Five soft cells in line work each of the robot's two folding fins: squeezed, the row shortens by 17 mm, while links turn the fin's rays on pivots of their own, and the cells with them. Design one cell for all ten places.

Datum: cell centre, x outward, y aft. The pitch is 21 mm. The last cell enters an anchor with 2.4 mm round pockets at x = ±10.5, y = 10.5. From each, a 1.2 mm slot runs 3 mm forward and inward at 45°. The first cell pushes and slides on a flat face at y = −13.1. In four cells, four 3.2 mm pegs grip the centre on a 3 mm radius, at 8°, 98°, 188° and 278° from x toward y. Their plate and barbs are 6 mm apart. The rays turn up to 75° aft, mirrored on the left.

The row should resist with under 0.7 N. It works in 2 °C sea water at up to 103 MPa. Yearly need: 50.

The cell must fold easily, turn one way and need no bearings. Solid silicone of 1.93 MPa stiffness does this and has no voids to crush. A constant 6 mm section, cast in a simple mould, fits between plate and barbs.

Four 1.2 mm arms form an X. They leave the centre turned 8° and bow 0.4 mm, so squeezing turns the cell toward the rear. Turned over, the same cell serves the left side.

The pegs sit midway between the arms. Their flanks are 3 × sin 45° − 1.6 = 0.52 mm from an arm's centre line, against 0.6 mm of half thickness, so they grip lightly.

The rear arms end in 2.7 mm knobs for the 2.4 mm pockets. A 1.2 mm front bar joins two 5.2 mm heads with the same pockets, so each cell takes the one before it. On the first cell those round heads slide on the flat face. The row's force needs a test.

CAD program (CadQuery, mm):

```python
"""Fin cell. An X whose front bar takes the knobs of the cell before it. It is cast with a slight twist, so that it turns rearward with its ray."""

import math
import cadquery as cq

SIDES = -1, 1
CELL = 21
ROW_T = 1.2
ROW_H = 6
ROW_TWIST, KNOB_D, KNOB_SEAT, KNOB_NECK, KNOB_SOCKET_D = 8, 2.7, 2.4, 3, 5.2
Z = cq.Vector(0, 0, 1)


def sin(angle):
    return math.sin(math.radians(angle))


def cos(angle):
    return math.cos(math.radians(angle))


def polar(radius, angle):
    return cq.Vector(radius * cos(angle), radius * sin(angle), 0)


def arm_line(grip, neck, twist, bow):
    """A curved arm, from between its pegs to its end on the diagonal."""
    inner, outer = polar(grip, 45 + twist), polar(neck, 45)
    middle = (inner + outer) * 0.5 + polar(bow, 135)
    return cq.Edge.makeSpline([inner, middle, outer], tangents=[polar(1, 45 + twist), polar(1, 45)])


def arms(line, thick):
    """Four arms of even thickness about the origin, each with a straight neck at its end."""
    steps = [k / 10 for k in range(11)]
    first, last = line.tangentAt(0), line.tangentAt(1)
    flanks = [[line.positionAt(t) + Z.cross(line.tangentAt(t)) * (s * thick / 2) for t in steps] for s in SIDES]
    roots = [flank[0] - line.positionAt(0) for flank in flanks]
    tips = [flank[-1] + last * KNOB_NECK for flank in flanks]
    arm = (
        cq.Workplane("XY")
        .moveTo(roots[0].x, roots[0].y)
        .lineTo(flanks[0][0].x, flanks[0][0].y)
        .spline(flanks[0][1:], tangents=[first, last], includeCurrent=True)
        .lineTo(tips[0].x, tips[0].y)
        .lineTo(tips[1].x, tips[1].y)
        .lineTo(flanks[1][-1].x, flanks[1][-1].y)
        .spline(flanks[1][-2::-1], tangents=[last * -1, first * -1], includeCurrent=True)
        .lineTo(roots[1].x, roots[1].y)
        .close()
        .extrude(ROW_H / 2, both=True)
    )
    cross = arm
    for k in range(1, 4):
        cross = cross.union(arm.rotate((0, 0, 0), (0, 0, 1), 90 * k))
    return cross


def rounds(y, d):
    """Two round posts at the corners of the cell, at that y."""
    return (
        cq.Workplane("XY")
        .pushPoints([(s * CELL / 2, y) for s in SIDES])
        .circle(d / 2)
        .extrude(ROW_H / 2, both=True)
    )


half = CELL / 2
bar = cq.Workplane("XY").center(0, -half).rect(CELL, ROW_T).extrude(ROW_H / 2, both=True)
cell = (
    arms(arm_line(2.5, half * math.sqrt(2) - KNOB_NECK, ROW_TWIST, 0.4), ROW_T)
    .union(rounds(half, KNOB_D))
    .union(bar)
    .union(rounds(-half, KNOB_SOCKET_D))
    .cut(rounds(-half, KNOB_SEAT))
)
for s in SIDES:
    neck = (
        cq.Workplane("XY")
        .box(KNOB_NECK + 0.01, ROW_T, ROW_H, centered=(False, True, True))
        .rotate((0, 0, 0), (0, 0, 1), 90 + s * 135)
        .translate((s * half, -half, 0))
    )
    cell = cell.cut(neck)

result = cell
```
